A timing belt on the left side of a robot's forearm needs a cover that keeps fingers and clay slurry out. 300 a year.

Origin at the wrist pivot; x forward, y up; heights from the forearm's flat side, which is 92 mm high and ends in a 46 mm radius about the pivot. It starts at x = −193.

Under the cover:
- motor pulley at x = −129: flange 26 mm across, nose up to 27 mm high
- motor plate there: screws at y = ±29, 9 mm high
- driven pulley at the pivot, up to 25.5 mm high
- bearing housing at the pivot: 74 mm across, screw heads 8 mm high; its edge has a scallop of 7 mm radius round each of the cover's threads at (35, ±20)

Threads in the forearm: M3 at (−183, ±38), (−90, ±38), (−33, ±38) and (35, ±20). The screws must go in from outside. The seal is 1.5 mm foam, to be held at 1 mm. The outside is wiped down every shift.

The wide parts lie low and the pulleys stand high but narrow, so the cover is a hump whose sides lean in. It is moulded in PC-ABS V0, in a mould that parts on the rim.

A 3.5 mm rim plate follows the forearm's outline. The hump rises from nearly its full width, to clear the motor plate and bearing housing, and narrows to 38 mm across at the top. Its roof is 31 mm above the rim's underside and 2.5 mm thick, so 2.5 mm remains over the motor pulley's nose.

Six of the threads lie inside the hump's foot. Each of their screws therefore stands in a niche, about 7 mm wide and open to the outside, where a driver reaches it. The two screws at x = −183 stand on the open rim behind the hump. The niche walls are about 2.3 mm, close to the hump's 2.5 mm.

Small feet, 1 mm high, carry the eight screws' clamping force to the metal and set the foam's thickness.

The model, in CadQuery:

```python
"""Belt cover. The wrist pivot is at x = FOREARM, y = 0, and y points down; z = 0 is the rim's underside, FOAM_GAP above the forearm's flat side."""

import cadquery as cq
from math import cos, degrees, radians, sin

FOREARM = 400
COVER_WALL = 2.5
COVER_FILLET = COVER_WALL / 2  # where two walls of a moulded cover meet
DRAFT = 1
FOAM_GAP = 1
FOOT_RIM = 1.5
CLEAR = {2: 2.4, 2.5: 2.9, 3: 3.4, 4: 4.5, 5: 5.5, 6: 6.6, 8: 9}


def polar(r, angle, x=0, y=0):
    return (x + r * cos(radians(angle)), y + r * sin(radians(angle)))


def corners(w, h, x=0, y=0):
    return [(x + i * w / 2, y + j * h / 2) for i, j in ((1, 1), (-1, 1), (-1, -1), (1, -1))]


CHEEK_Y = 50
SIDE_X, SIDE_R, SIDE_T = 208, 45, 3.5
BELT_COVER_Y, BELT_NOSE_R, BELT_NOSE_ANGLES = 82, 40.5, (30, -30)
LEFT_BOLTS = [*corners(150, 76, 292), (310, 38), (310, -38), *(polar(BELT_NOSE_R, angle, FOREARM) for angle in BELT_NOSE_ANGLES)]


def tongue(z, start, r, end=FOREARM, corner=6):
    """Outline of a fork cover: square behind, round about the wrist's pivot."""
    return (
        cq.Workplane("XY", origin=(0, 0, z))
        .moveTo(end, -r)
        .threePointArc((end + r, 0), (end, r))
        .lineTo(start + corner, r)
        .tangentArcPoint((-corner, -corner))
        .lineTo(start, corner - r)
        .tangentArcPoint((corner, -corner))
        .close()
    )


def creases(part, least=10):
    """The edges at which the surface turns by more than this angle."""
    body = part.val()
    found = []
    for edge in body.Edges():
        middle = edge.positionAt(0.5)
        normals = [face.normalAt(middle) for face in edge.ancestors(body, "Face")]
        if degrees(normals[0].getAngle(normals[-1])) > least:
            found.append(edge)
    return found


def cover_feet(spots, m):
    """The feet under a moulded cover's rim: the screws clamp these, and the foam round them keeps its thickness."""
    r = CLEAR[m] / 2 + FOOT_RIM
    foot = cq.Solid.makeCone(r, r + 0.2, FOAM_GAP)
    return (
        cq.Workplane("XY", origin=(0, 0, -FOAM_GAP))
        .pushPoints(spots)
        .eachpoint(lambda loc: foot.moved(loc), True)
    )


def belt_hump(inset, root):
    sections = [
        tongue(root, SIDE_X + 22 + inset, SIDE_R - 2 - inset),
        tongue(13 - inset / 2, SIDE_X + 24 + inset, SIDE_R - 3 - inset),
        tongue(BELT_COVER_Y - CHEEK_Y - 1 - inset, SIDE_X + 42 + inset / 2, 19 - inset / 2),
    ]
    hump = cq.Workplane(obj=cq.Solid.makeLoft([s.val() for s in sections], True).clean())
    return hump.newObject([e for e in creases(hump) if e.Center().z > SIDE_T]).fillet(4 - inset)


def belt_niches(z, depth, w, h, r, shift):
    """A niche over each screw of the belt cover, running down from z and out over the rim."""
    oblong = cq.Sketch().push([(shift, 0)]).rect(w, h).reset().vertices().fillet(r)
    return [
        cq.Workplane(cq.Plane((x, y, z), (max(x - FOREARM, 0), y, 0), (0, 0, -1)))
        .placeSketch(oblong)
        .extrude(depth, taper=DRAFT)
        for x, y in LEFT_BOLTS
    ]


room = belt_hump(COVER_WALL, -1)
for niche in belt_niches(25, 27, 24, 12, 5.5, 6):
    room = room.cut(niche)
room = room.newObject([e for e in creases(room) if e.Center().z > 0]).fillet(COVER_FILLET)

cover = (
    tongue(0, SIDE_X, SIDE_R + 0.4)
    .extrude(SIDE_T, taper=1.5)
    .union(belt_hump(0, SIDE_T - 1))
    .faces("|Z")
    .faces(">Z[1]")
    .wires(cq.selectors.LengthNthSelector(0))
    .edges()
    .fillet(COVER_FILLET)
    .cut(room)
)
for niche in belt_niches(SIDE_T + 23, 23, 20, 7.4, 3.5, 6.3):
    cover = cover.cut(niche)
cover = cover.union(cover_feet(LEFT_BOLTS, 3))
cover = cover.cut(
    cq.Workplane("XY", origin=(0, 0, -FOAM_GAP))
    .pushPoints(LEFT_BOLTS)
    .circle(CLEAR[3] / 2)
    .extrude(SIDE_T + FOAM_GAP)
)

result = cover
```
